Two legs of a hydraulic shaking table stand on this part, which ties their lower ball joints to a 40 mm steel base plate with a flat milled seat. From the point on that seat 820 mm from the table's centre, with y pointing away from the centre, the ball centres lie at x ±62.7, y −25.8, z 65.5 mm; each leg's axis rises at 41° toward the table's centre, turned 24° to its own side. Each joint brings a 65 mm cup that ends 32 mm behind the ball's centre, then a 63 mm spring and shim, 5.2 mm high together, and a 90 mm cap that seats 15 mm behind the centre with six M6 screws and a 6 mm dowel on a 77 mm circle. Seen down the leg, one screw lies 20° below the horizontal on the outer side; the dowel lies 10° below it on the inner side for the joint at +x, and 50° below it on the outer side for the one at −x. A leg pushes or pulls with up to 35 kN; the shop needs 30 mounts a year, and they must go back in the same place after removal.

Two compound-angle seats must hold their places to each other, so I mill the mount from one C45 block, 300 × 146 × 115 mm. There is no weld to distort them, and 30 a year doesn't justify a casting.

Each joint face is cut square to its leg, 15 mm behind the ball. A 65 mm bore, 18 mm deep, guides the cup and leaves it 1 mm of room. A 63.6 mm step below, down to 22.2 mm, centres the spring and shim.

Two legs lift with 2 × 35 × sin 41° = 46 kN. Five M12 screws at 45 kN each hold 225 kN. They sit in deep counterbores over 18 mm of metal, so ordinary 40 mm screws serve.

One dowel has a round hole, the other a 12 mm slot pointing at it; they fix the place and share the legs' 48 kN inward pull with friction. Above a 25 mm rim, the flanks and back lean in by 30°.

The model, in CadQuery:

```python
"""Joint mount."""

import math
import cadquery as cq

SIDES = (0, 120, 240)  # the front side, and the two that repeat it
HEAD_BALL = cq.Vector(53, -388, 630)  # upper ball of the front right leg
LEG_LENGTH, LEG_RISE, LEG_SKEW, LEG_ROLL = 804, 41, 6, 20
LEAD_IN = 0.5
PIN_FIT = 0.02  # a dowel's hole is so much under size where it is pressed, and so much over where it slips
BASE_T = 40
SEAT_DEPTH = 3
DOWEL_D, DOWEL_L, DOWEL_SLOT = 10, 30, 12  # a mount's second dowel stands in a slot that points at the first
MOUNT_AT, MOUNT_H, MOUNT_RIM = 820, 115, 25
MOUNT_PLAN = [(0, -72), (150, -16), (122, 38), (30, 74)]  # right half, from the toe to the back
MOUNT_LEAN = 30
MOUNT_SCREWS = [(0, -52), (124, 1), (-124, 1), (76, 39), (-76, 39)]
MOUNT_GRIP, MOUNT_DOWELS = 18, [(40, 45), (-40, 45)]
LINER_D = 65
CUP_DEPTH = 32
SPRING_FITTED = 3.7
SPRING_SEAT = 63.6
SHIM_T = 1.5
CUP_ROOM = 1
JOINT_FACE = 15
JOINT_CIRCLE, JOINT_SCREWS, JOINT_SCREW_SEAT, JOINT_SCREW_L = 77, 6, 17, 45
CAP_DOWEL_D, CAP_DOWEL_L, CAP_DOWEL_TURN = 6, 16, 210  # clocks the foot's cap
COARSE = {4: 0.7, 5: 0.8, 6: 1, 8: 1.25, 10: 1.5, 12: 1.75, 20: 2.5}
CLEAR = {4: 4.5, 6: 6.6, 8: 9, 10: 11, 12: 13.5}
COUNTERBORE = {4: 8, 6: 11, 10: 18, 12: 20}
Z = cq.Vector(0, 0, 1)
BOTH = (1, -1)


def sin(degrees):
    return math.sin(math.radians(degrees))


def cos(degrees):
    return math.cos(math.radians(degrees))


def tan(degrees):
    return math.tan(math.radians(degrees))


def turned(point, angle):
    x, y, z = point
    return cq.Vector(x * cos(angle) - y * sin(angle), x * sin(angle) + y * cos(angle), z)


def on_side(leg, point):
    """A point or direction of the front right leg, carried over to another leg."""
    (side, hand), (x, y, z) = leg, point.toTuple()
    return turned((hand * x, y, z), side)


LEGS = [(side, hand) for side in SIDES for hand in BOTH]
LEG_WAY = cq.Vector(-cos(LEG_RISE) * cos(LEG_SKEW), cos(LEG_RISE) * sin(LEG_SKEW), sin(LEG_RISE))
FOOT_BALL = HEAD_BALL - LEG_WAY * LEG_LENGTH
MOUNT_ORIGIN = cq.Vector(0, MOUNT_AT, BASE_T - SEAT_DEPTH)


def foot(leg):
    """The frame of a leg's foot, as seen from the mount."""
    way = on_side(leg, LEG_WAY)
    upright = cq.Plane(on_side(leg, FOOT_BALL) - MOUNT_ORIGIN, Z.cross(way), way)
    return upright.rotated((0, 0, -leg[1] * LEG_ROLL))


MOUNT_JOINTS = [foot((side, hand)) for side, hand in LEGS if (side - 120 * hand) % 360 == 0]


def revolved(plane, points):
    """A closed outline of (radius, z), revolved about the normal of plane."""
    shape = cq.Workplane("XZ").polyline(points).close().revolve(360, (0, 0), (0, 1))
    return shape.val().moved(cq.Location(plane))


def plain(at, way, d, depth, kind="drilled", thread=0, thread_depth=0):
    """A hole: its mouth, the way in, its diameter and full depth; a thread is drawn at its major diameter."""
    mouth = [(thread / 2, -1), (thread / 2, thread_depth), (d / 2, thread_depth)] if thread else [(d / 2, -1)]
    tip = 0 if kind == "flat" else d / 2 / tan(59)
    return revolved(cq.Plane(at, None, way), [(0, -1), *mouth, (d / 2, depth), (0, depth + tip)])


def tapped(at, way, size, screw_in):
    """A tapped hole for a screw that goes screw_in deep."""
    pitch = COARSE[size]
    thread_depth = math.ceil(screw_in + 1.5 * pitch)
    return plain(at, way, round(size - pitch + 0.01, 1), thread_depth + math.ceil(2 * pitch), "drilled", size, thread_depth)


def sunk(at, way, size, sink, length):
    """A counterbore and the clearance hole under it."""
    return [plain(at, way, COUNTERBORE[size], sink, "flat"), plain(at, way, CLEAR[size], length)]


def circle_of(d, count, z=0):
    return [turned((d / 2, 0, z), 360 * k / count) for k in range(count)]


def seat_bore(plane, d, depth, lead_in=LEAD_IN):
    """A bored seat under the origin of plane, with a lead-in."""
    r = d / 2
    return revolved(plane, [(0, 1), (r + lead_in + 1, 1), (r, -lead_in), (r, -depth), (0, -depth)])


CUP_SEAT_DEPTH, JOINT_SEAT_DEPTH = CUP_DEPTH + CUP_ROOM - JOINT_FACE, CUP_DEPTH + SPRING_FITTED + SHIM_T - JOINT_FACE
CAP_DOWEL_AT = turned((JOINT_CIRCLE / 2, 0, -JOINT_FACE), CAP_DOWEL_TURN)


def foot_holes(joint):
    way = joint.zDir * -1
    screws = [
        tapped(joint.toWorldCoords(at.toTuple()), way, 6, JOINT_SCREW_L - JOINT_SCREW_SEAT - JOINT_FACE)
        for at in circle_of(JOINT_CIRCLE, JOINT_SCREWS, -JOINT_FACE)
    ]
    dowel = plain(joint.toWorldCoords(CAP_DOWEL_AT.toTuple()), way, CAP_DOWEL_D - PIN_FIT, CAP_DOWEL_L / 2 + 1, "reamed")
    return [*screws, dowel]


def joint_face(joint):
    return cq.Plane(joint.toWorldCoords((0, 0, -JOINT_FACE)), joint.xDir, joint.zDir)


MOUNT_OUTLINE = MOUNT_PLAN + [(-x, y) for x, y in MOUNT_PLAN[:0:-1]]
DOWEL_ROOM = DOWEL_L / 2 + 2


def mount_slopes():
    """The five faces that lean in above the rim, from the right side round the back to the left."""
    slopes = []
    for a, b in zip(MOUNT_OUTLINE[1:], MOUNT_OUTLINE[2:]):
        out = cq.Vector(b[1] - a[1], a[0] - b[0], 0).normalized()
        slopes.append(cq.Plane((*a, MOUNT_RIM), None, out * cos(MOUNT_LEAN) + Z * sin(MOUNT_LEAN)))
    return slopes


def mount_holes():
    holes = [h for at in MOUNT_SCREWS for h in sunk((*at, MOUNT_H), Z * -1, 12, MOUNT_H - MOUNT_GRIP, MOUNT_H + 1)]
    return holes + [plain((*MOUNT_DOWELS[0], 0), Z, DOWEL_D + PIN_FIT, DOWEL_ROOM, "reamed")]


mount = cq.Workplane("XY").polyline(MOUNT_OUTLINE).close().extrude(MOUNT_H)
for face in mount_slopes() + [joint_face(joint) for joint in MOUNT_JOINTS]:
    mount = mount.cut(cq.Workplane(face).rect(1000, 1000).extrude(500))

for joint in MOUNT_JOINTS:
    face = joint_face(joint)
    mount = mount.cut(seat_bore(face, LINER_D, CUP_SEAT_DEPTH))
    mount = mount.cut(cq.Workplane(face).circle(SPRING_SEAT / 2).extrude(-JOINT_SEAT_DEPTH))
    for hole in foot_holes(joint):
        mount = mount.cut(hole)

for hole in mount_holes():
    mount = mount.cut(hole)

slot = cq.Workplane("XY").pushPoints([MOUNT_DOWELS[1]]).slot2D(DOWEL_SLOT, DOWEL_D + PIN_FIT).extrude(DOWEL_ROOM)
mount = mount.cut(slot)

result = mount
```
